- Carries a control box beside the frame of a 5 kg bench press. The box also has a foot of its own at its outer side.
- Datum: the press's middle plane, measured outward.
- Frame end: lies on a 3 mm foot plate, with M5 screws at 37 and 77 mm.
- Box end: lies under the box's floor, with M4 screws from below into nuts at 125 and 162 mm. All four screws are in one line.
- On its way out it passes a notch in the side plate, at 87 to 90 mm, 21.5 mm wide and 4.6 mm high above the foot plate.
- Worst load: someone lifts the whole press by the box, 50 N at 166 mm.
- The box's earth must reach the frame through this part.
- 2,000 a year, indoors.

Lifting the press by its box bends this part like a diving board. The worst place is the outer M5 hole, 89 mm from the load: 50 x 89 / ((20 - 5.5) x 4²/6) = 115 MPa, about half the yield of S235. A flat 20 x 4 mm bar is therefore enough, and it passes the notch with 0.6 mm above and 0.75 mm on each side.

It is 146 mm long, from 26 to 172 mm, which leaves about 10 mm beyond the outermost screws. Two 5.5 mm and two 4.5 mm clearance holes lie on its centre line.

Laser cutting makes outline and holes at once, with 1 mm corner radii. The part is powder coated, but the screw seats are masked: paint there would break the earth path from box to frame.

The model, in FreeCAD:

```python
"""Box tongue."""

import FreeCAD as App
import Part
from FreeCAD import Vector

CLEAR = {4: 4.5, 5: 5.5}
FOOT_TIP_Y = 122  # the foot plate's outer tip, from the press's middle plane; its holes are measured inward from there
FOOT_TONGUE_HOLES = (45, 85)
TONGUE_W = 20
TONGUE_T = 4
TONGUE_Y = (26, 172)
TONGUE_BOX_Y = (125, 162)

tongue = Part.makeBox(TONGUE_W, TONGUE_Y[1] - TONGUE_Y[0], TONGUE_T, Vector(-TONGUE_W / 2, TONGUE_Y[0], 0))
upright = [e for e in tongue.Edges if e.BoundBox.ZLength > TONGUE_T / 2]
tongue = tongue.makeFillet(1, upright)
for d, places in [(CLEAR[5], [FOOT_TIP_Y - y for y in FOOT_TONGUE_HOLES]), (CLEAR[4], TONGUE_BOX_Y)]:
    holes = [Part.makeCylinder(d / 2, TONGUE_T + 2, Vector(0, y, -1)) for y in places]
    tongue = tongue.cut(holes)

result = tongue
Part.show(result)
```
